Design the rear cover of a hollow servo motor: it keeps dust out round a turning wheel without rubbing, and it clamps a steel bearing carrier that a 300 N spring pushes rearward. Measured from the housing's end face, the carrier's rim, 140 to 144 mm across, lies 3.9 mm inside a 144 mm bore; the wheel's back lies 0.7 mm inside, with two turning tongues, 84 to 88 and 94 to 98 mm across, reaching 2.3 mm outside; encoder and reader, out to 137 mm, reach 0.6 mm outside. The housing is 162 mm across with key flutes of 7 mm radius, six centred on a 165 mm circle from 25 degrees and three on 168 mm from 60 degrees, and has six M5 threads on 152 mm from 40 degrees and a 4 mm dowel standing out 3.1 mm at 240 degrees, all angles running from the top, clockwise as seen from the front; a 68 mm passage must stay open, the axis lies level, and 400 are needed yearly.

The carrier must stay clamped when its own fit lets go, so the plate's spigot is 4 mm long where the carrier lies 3.9 mm deep. It touches first, and the six screws bend the rim down over the last 0.1 mm, which presses the carrier onto its shoulder. The spigot is hollow, 138 mm inside, and carries an O-ring.

I turn the plate from 6061-T6 tube, then drill and flute it so that keys still pass. It is 5 mm thick, with two troughs 3 mm deep, 83 to 89 and 93 to 99 mm across. The tongues run in them with 0.5 mm of radial play, packed with grease, and 2 mm of metal is left behind them. A 2.5 mm hole at the bottom drains the first trough. A 1.5 mm relief farther out clears encoder and reader. The bore is 70 mm, so the edge stands back from the passage.

The model, in build123d:

```python
"""Rear plate.

z runs rearward from the spigot's front end; the rim's face at z = 4 is the one that the screws draw onto the housing's end face.
x points up, and angles run from it, clockwise as seen from the front.
"""

import math
from build123d import *

PITCH = {3: 0.5, 4: 0.7, 5: 0.8, 6: 1.0}
CLEARANCE_HOLE = {3: 3.4, 4: 4.5, 5: 5.5, 6: 6.6}
LEAD = 0.5  # lead-in of bores, pilots and holes
PLATE_PLAY = 0.12
DOWEL_PLAY = 0.1  # a dowel (m6) is tight in one piece (H7), has this play in the other, and is shut in at both ends
GROOVE_W = 2
GROOVE_DEPTH = 1.2
TIE_PCD, TIE_ANGLES = 152, [40 + 60 * k for k in range(6)]
TIE_SIZE = 5
MOUNT_PCD, MOUNT_ANGLES = 165, [25 + 60 * k for k in range(6)]
JACK_PCD = 168
JACK_ANGLES = [60 + 120 * k for k in range(3)]
DOWEL_D = 4
DOWEL_ANGLE = 240
PLATE_DOWEL_OUT = 3
BODY_D, FLAT_HEIGHT = 162, 77
FLUTE_R, FLUTE_CORNER = 7, 1.5  # a flute behind each mounting screw and jacking hole
FLUTES = [(MOUNT_PCD, a) for a in MOUNT_ANGLES] + [(JACK_PCD, a) for a in JACK_ANGLES]
PORT_SLOT, PORT_CORNER = 3, 1.5  # open screw ports
CARRIER_SEAT = 144
TRACK = (98, 106, 7)
TONGUES, TONGUE_H, TONGUE_PLAY, DRAIN_D, DRAIN_ANGLE = [(84, 88), (94, TRACK[0])], 3, 0.5, 2.5, 180
PLATE_TROUGHS = [(inside - 2 * TONGUE_PLAY, outside + 2 * TONGUE_PLAY) for inside, outside in TONGUES]
PLATE_T, PLATE_BORE = 5, 70
PLATE_SPIGOT, PLATE_RECESS, PLATE_RELIEF = 4, 138, 1.5
PLATE_DOWEL_HOLE = PLATE_DOWEL_OUT + 0.5
PLATE_OUTSIDE = [(CARRIER_SEAT - PLATE_PLAY, 0, LEAD), (CARRIER_SEAT - PLATE_PLAY, PLATE_SPIGOT + PLATE_T)]
PLATE_INSIDE = [(PLATE_RECESS, 0, 0.3), (PLATE_RECESS, PLATE_SPIGOT), (PLATE_BORE, PLATE_SPIGOT, LEAD), (PLATE_BORE, PLATE_SPIGOT + PLATE_T, LEAD)]
PLATE_GROOVES = [(CARRIER_SEAT - 2 * GROOVE_DEPTH, PLATE_SPIGOT - GROOVE_W, GROOVE_W)]
UP = (Align.CENTER, Align.CENTER, Align.MIN)
FROM_FRONT = 0


def polar(radius, angle):
    return radius * math.cos(math.radians(angle)), radius * math.sin(math.radians(angle))


def corners(profile, inside=False):
    """The profile as (radius, z) points, with its chamfers cut."""
    points = [Vector(c[0] / 2, c[1]) for c in profile]
    face = Vector(1 if inside else -1, 0)
    ends = [points[0] + face, *points, points[-1] + face]
    out = []
    for before, point, after, corner in zip(ends, points, ends[2:], profile):
        out += [point + (other - point).normalized() * corner[2] for other in (before, after)] if len(corner) > 2 else [point]
    return [(p.X, p.Y) for p in out]


def half_section(profile, inside=False):
    """The area between the axis and a profile, to be revolved."""
    points = corners(profile, inside)
    with BuildSketch(Plane.XZ) as section:
        Polygon((0, points[0][1]), *points, (0, points[-1][1]), align=None)
    return section.sketch


def groove_sections(grooves, depth=5):
    with BuildSketch(Plane.XZ) as section:
        for root, z, width in grooves:
            with Locations((root / 2, z)):
                Rectangle(depth, width, align=(Align.MIN, Align.MIN))
    return section.sketch


def on_circle(pcd, angles, z, side):
    """Places on a bolt circle in the face at z, each looking into the piece."""
    return Locations(*[Location((*polar(pcd / 2, a), z), (side, 0, 0)) for a in angles])


def annulus(inside, outside, z):
    with BuildSketch(Plane.XY.offset(z)) as area:
        Circle(outside / 2)
        Circle(inside / 2, mode=Mode.SUBTRACT)
    return area.sketch


def bore(d, depth, lead=0):
    Cylinder(d / 2, depth, align=UP, mode=Mode.SUBTRACT)
    if lead:
        Cone(d / 2 + lead, d / 2, lead, align=UP, mode=Mode.SUBTRACT)


def corners_at(sketch, radius):
    return [v for v in sketch.vertices() if abs(math.hypot(v.X, v.Y) - radius) < 0.01 and abs(v.Y) > 0.01]


def body_outline(flat=True, ports=False):
    with BuildSketch() as outline:
        Circle(BODY_D / 2)
        with Locations(*[polar(pcd / 2, a) for pcd, a in FLUTES]):
            Circle(FLUTE_R, mode=Mode.SUBTRACT)
        fillet(corners_at(outline, BODY_D / 2), FLUTE_CORNER)
        if ports:
            with PolarLocations(TIE_PCD / 2, len(TIE_ANGLES), TIE_ANGLES[0]):
                Circle((TIE_SIZE - PITCH[TIE_SIZE]) / 2, mode=Mode.SUBTRACT)
                Rectangle(BODY_D - TIE_PCD, PORT_SLOT, align=(Align.MIN, Align.CENTER), mode=Mode.SUBTRACT)
            mouths = [Vector(polar(BODY_D / 2, a)) for a in TIE_ANGLES]
            fillet([v for v in corners_at(outline, BODY_D / 2) if min((Vector(v) - m).length for m in mouths) < PORT_SLOT], PORT_CORNER)
        if flat:
            with Locations((FLAT_HEIGHT, 0)):
                Rectangle(BODY_D, BODY_D, align=(Align.MIN, Align.CENTER), mode=Mode.SUBTRACT)
    return outline.sketch


with BuildPart() as plate:
    revolve(half_section(PLATE_OUTSIDE), Axis.Z)
    revolve(groove_sections(PLATE_GROOVES), Axis.Z, mode=Mode.SUBTRACT)
    extrude(Plane.XY.offset(PLATE_SPIGOT) * body_outline(flat=False), PLATE_T)
    revolve(half_section(PLATE_INSIDE, True), Axis.Z, mode=Mode.SUBTRACT)
    extrude(annulus(PLATE_TROUGHS[1][1], PLATE_RECESS, PLATE_SPIGOT), PLATE_RELIEF, mode=Mode.SUBTRACT)  # room for encoder and reader
    for trough in PLATE_TROUGHS:
        extrude(annulus(*trough, PLATE_SPIGOT), TONGUE_H, mode=Mode.SUBTRACT)
    with on_circle(sum(PLATE_TROUGHS[0]) / 2, [DRAIN_ANGLE], PLATE_SPIGOT, FROM_FRONT):  # drains the first trough
        bore(DRAIN_D, PLATE_T)
    with on_circle(TIE_PCD, TIE_ANGLES, PLATE_SPIGOT, FROM_FRONT):
        bore(CLEARANCE_HOLE[TIE_SIZE], PLATE_T)
    with on_circle(TIE_PCD, [DOWEL_ANGLE], PLATE_SPIGOT, FROM_FRONT):
        bore(DOWEL_D + DOWEL_PLAY, PLATE_DOWEL_HOLE)

result = plate.part
```
